The last gear of a micro servo drives the horn's shaft, turns the position sensor and ends the travel. Heights are from the thrust washer under it. It is guided by a plain 2.65 mm bore that ends at 1.7 mm, and by a ball bearing of 5 mm bore from 6.3 to 8.3 mm, whose inner ring is 5.8 mm across. The sensor's shaft, 1.5 mm with flats 1.1 mm apart, comes up inside to 2.1 mm and may take no thrust. A nine-tooth steel pinion of module 0.3, 20 degrees, 1.05 mm root radius, drives it 3.44:1 from 6.0 mm away, with 39 N; the pinion's own wheel fills the height up to 3.45 mm. The horn's shaft ends in a hexagon 3.03 mm across flats, 3.5 mm long. A 1.2 mm dowel at 3.15 mm radius meets fixed stops below with 54 N. Output: 200,000 a year.

Everything that must agree in angle or axis is on this one piece. Hub, rim and journal are turned in one chucking from brass C360, so they run true to each other; the sockets are then broached and the 31 teeth hobbed.

The 2.4 mm face brings the root stress to 39 / (2.4 × 0.3 × 0.25) = 217 MPa, under the 300 or so at which the brass yields. The tips, at 9.66 mm, stay 0.12 mm off the pinion's root.

The hub is 2.6 mm. The journal is turned to 4.96 mm, because pressing in the shaft swells it and it must still slide into the bearing. A 5.7 mm shoulder touches the inner ring only.

The hexagon is 3.00 mm, a press for the 3.03 mm shaft. The sensor's socket is 1.11 mm wide and deeper than the shaft reaches, so it turns the sensor without pushing it. The dowel's 1.18 mm hole is in line with that socket, which sets stops and sensor together.

The model, in CadQuery:

```python
"""Output gear. The solid's z = 0 is the hub's lower end, 0.1 mm above the thrust washer when the gear is up against the bearing.
HUB_Z and the other listed heights count from the underside of the servo's case, 18.4 mm below the washer's top."""

from math import acos, cos, pi, radians, sin, tan
import cadquery as cq

END_PLAY = 0.1
CHAMFER = 0.3
MODULE = 0.3
STAGES = [(7, 26, 0.4, -0.6), (7, 28, 0.45, -0.6), (7, 28, 0.45, -0.6), (9, 31, 0.25, -0.4)]  # the pinions are hobbed deep, to clear the wheels' tips
PRESSURE_ANGLE, BACKLASH = 20, [0.1, 0.09, 0.08, 0.07]  # of each mesh at its true centres, with room for the moulded seats' scatter
WHEEL_THINNING = [round(backlash + 2 * MODULE * (out + inward) * tan(radians(PRESSURE_ANGLE)), 3)
                  for backlash, (_, _, out, inward) in zip(BACKLASH, STAGES)]  # the share of the backlash that the shifts don't give
WHEEL_TIP_D = [8.1, 8.68, 8.68, 9.66]  # each stands 0.1 or more off its pinion's root
LEAD_IN = 0.1  # chamfer on gears and bores
SLIP = 0.01  # on the diameter, of what slides together without force
HUB_Z, GEAR_Z, GEAR_FACE, BEARING_Z = 18.5, 22.1, 2.4, 24.7
HUB_D = 2.6
GEAR_BOSS_D = 5.7
SOCKET_L, SOCKET_R, SOCKET_PILOT_D, SOCKET_DEPTH = 1.55, 0.2, 1.05, 2.3  # takes the sensor shaft
STOP_R = 3.15
STOP_HOLE_D = 1.18
BEARING_W = 2.0
JOURNAL_D, JOURNAL_TOP = 4.96, BEARING_Z + BEARING_W  # slides in the bearing when the shaft has swelled it
SHAFT_Z = 23.2
SEAT_AF = 3.0
SEAT_TURN = 30
SEAT_Z, SEAT_DRILL_Z = SHAFT_Z - END_PLAY, 22.9  # the ends of the gear's hexagon and of its chip room
DRILL_POINT = 118
POT_FLATS = 1.1
SOCKET_W = POT_FLATS + SLIP  # slides on the flats, so that the sensor takes no thrust


def drill_point(d):
    return d / 2 / tan(radians(DRILL_POINT / 2))


def gear_outline(teeth, shift, tip_d, backlash=0.0):
    """An involute spur gear with round roots and a tooth on +x."""
    alpha = radians(PRESSURE_ANGLE)
    pitch_r = MODULE * teeth / 2
    base_r, tip_r, root_r = pitch_r * cos(alpha), tip_d / 2, pitch_r + MODULE * (shift - 1.25)
    thickness = MODULE * (pi / 2 + 2 * shift * tan(alpha)) - backlash

    def polar(r, turn):
        return r * cos(turn), r * sin(turn)

    def flank(r, side, tooth):
        roll = acos(min(base_r / r, 1))
        turn = 2 * pi * tooth / teeth + side * (thickness / (2 * pitch_r) + tan(alpha) - alpha - tan(roll) + roll)
        return polar(r, turn)

    radii = [base_r + (tip_r - base_r) * share for share in (0, 0.15, 0.4, 0.7, 1)]
    outline = cq.Workplane("XY").moveTo(*flank(base_r, -1, 0))
    for tooth in range(teeth):
        tip, root = (polar(r, 2 * pi * turn / teeth) for r, turn in ((tip_r, tooth), (root_r, tooth + 0.5)))
        outline = (
            outline
            .spline([flank(r, -1, tooth) for r in radii[1:]], includeCurrent=True)
            .threePointArc(tip, flank(tip_r, 1, tooth))
            .spline([flank(r, 1, tooth) for r in radii[-2::-1]], includeCurrent=True)
            .threePointArc(root, flank(base_r, -1, tooth + 1))
        )
    return outline.close()


def output_gear_profile():
    """The output gear's turned blank from its hub up, as (radius, z)."""
    hub_r, tip_r, journal_r, face_top = HUB_D / 2, WHEEL_TIP_D[3] / 2, JOURNAL_D / 2, GEAR_Z + GEAR_FACE
    return [(r, z - HUB_Z) for r, z in [
        (hub_r - LEAD_IN, HUB_Z), (hub_r, HUB_Z + LEAD_IN), (hub_r, GEAR_Z),
        (tip_r - LEAD_IN, GEAR_Z), (tip_r, GEAR_Z + LEAD_IN), (tip_r, face_top - LEAD_IN), (tip_r - LEAD_IN, face_top),
        (GEAR_BOSS_D / 2, face_top), (GEAR_BOSS_D / 2, BEARING_Z), (journal_r, BEARING_Z), (journal_r, JOURNAL_TOP - CHAMFER), (journal_r - CHAMFER / 2, JOURNAL_TOP)]]


def output_bore_profile():
    """The output gear's bore from the journal's end down, as (radius, z): the shaft's seat, then the pilot of the sensor's socket."""
    return [(r, z - HUB_Z) for r, z in [
        (SEAT_AF / 2 + CHAMFER, JOURNAL_TOP), (SEAT_AF / 2, JOURNAL_TOP - CHAMFER), (SEAT_AF / 2, SEAT_DRILL_Z),
        (SOCKET_PILOT_D / 2, SEAT_DRILL_Z - drill_point(SEAT_AF - SOCKET_PILOT_D)),
        (SOCKET_PILOT_D / 2, HUB_Z + (SOCKET_L - SOCKET_PILOT_D) / 2 + LEAD_IN), (SOCKET_L / 2 + LEAD_IN, HUB_Z)]]


_, teeth, _, shift = STAGES[3]
top = JOURNAL_TOP - HUB_Z
blank = (
    cq.Workplane("XZ")
    .polyline([*output_gear_profile(), *output_bore_profile()])
    .close()
    .revolve(360, (0, 0, 0), (0, 1, 0))
)
gear = blank.intersect(gear_outline(teeth, shift, WHEEL_TIP_D[3] + MODULE, WHEEL_THINNING[3]).extrude(top))

# hexagon for the shaft
seat = (
    cq.Workplane("XY", origin=(0, 0, SEAT_Z - HUB_Z))
    .transformed(rotate=(0, 0, SEAT_TURN))
    .polygon(6, SEAT_AF / cos(pi / 6))
    .extrude(JOURNAL_TOP - SEAT_Z)
)
gear = gear.cut(seat)

# the sensor's socket, and the stop pin's hole in line with its flats
socket = cq.Workplane("XY").rect(SOCKET_L, SOCKET_W).extrude(SOCKET_DEPTH).edges("|Z").fillet(SOCKET_R)
stop_hole = cq.Workplane("XY").center(-STOP_R, 0).circle(STOP_HOLE_D / 2).extrude(top)
gear = gear.cut(socket).cut(stop_hole)

result = gear
```
